A small radio-controlled boat needs a marker at the top of its aerial mast, so that its driver can find it from 25 m away. The mast is a plastic tube of 3 mm outside diameter whose open end stands 292 mm above the ground, with the aerial wire ending 5 mm inside; its diameter drifts a little from lot to lot. The marker must stay on in wind and spray, keep rain out of the tube, and rise no more than 10 mm above the tube's end; 50,000 a year.

Wind and knocks call for something light that bends without cracking, so the flag is moulded in polypropylene, with sleeve and cloth in one.

The sleeve is 5.5 mm across and closed at the top, which keeps rain out of the tube. Its mouth is wider than the mast, to lead it in. Then follow 8 mm of straight bore at 2.91 mm, which grip a 3 mm tube by 0.09 mm. The last 5 mm narrow by 2° a side. If a mast comes out thin, the flag is simply pushed further on until it is tight.

The cloth is 19 mm high and reaches 32 mm from the mast's axis. It waves from side to side, but every wave runs parallel to the mast. The mould can therefore open along the sleeve without slides. The cloth thins from 1.7 mm at its foot to 1.2 mm at its top, which gives the draft. The top ends 6.6 mm above the tube.

The model, in build123d:

```python
"""Flag. z runs up along the mast's axis; z = 0 is the cloth's top, 5 mm above the end of the tube and 297 mm above the ground."""

from math import radians, tan
from build123d import *

DRAFT, RIB_DRAFT = 1.0, 0.6
MAST_D = 3
MAST_GRIP, MAST_SPARE = 2.91, 5  # the socket is straight, then tapers, so that the flag is pushed further onto a slack mast until it is tight
CUT = Mode.SUBTRACT
SIDES = (1, -1)


def slope(height, draft=DRAFT):
    return abs(height) * tan(radians(draft))


def peg(x, y, d, z0, z1, draft=DRAFT):
    """A round of diameter d at z0, narrowing toward z1."""
    plane, high = Plane((x, y, z0), x_dir=(1, 0, 0), z_dir=(0, 0, z1 - z0)), abs(z1 - z0)
    return Solid.make_cone(d / 2, d / 2 - slope(high, draft), high, plane) if draft else Solid.make_cylinder(d / 2, high, plane)


def boss(x, y, d, root, tip):
    """A boss of diameter d at its tip, thickening toward its root."""
    return peg(x, y, d + 2 * slope(tip - root, RIB_DRAFT), root, tip, RIB_DRAFT)


def pin(x, y, d, z0, z1):
    return peg(x, y, d, z0, z1, 0)


def cloth(z, thick):
    wave = [(0, 1.6), (0.6, 8), (-0.4, 16), (-3, 24), (-4.5, 31)]
    with BuildLine(Plane.XY.offset(z)) as line:
        sides = [Spline([(x + s * thick / 2, y + (thick * 0.4 if y > 30 else 0)) for x, y in wave]) for s in SIDES]
        Line(sides[0] @ 0, sides[1] @ 0)
        Line(sides[0] @ 1, sides[1] @ 1)
    return line.wire()
with BuildPart() as flag:
    add([peg(0, 0, 5.5, -19, end, RIB_DRAFT) for end in (-21.5, 1.6)])
    add(Solid.make_loft([cloth(-19, 1.7), cloth(0, 1.2)], ruled=True))
    add([boss(0, 0, MAST_D + 0.1, -22, -13), pin(0, 0, MAST_GRIP, -13, -MAST_SPARE), peg(0, 0, MAST_GRIP, -MAST_SPARE, 0, 2)], mode=CUT)

result = flag.part
```
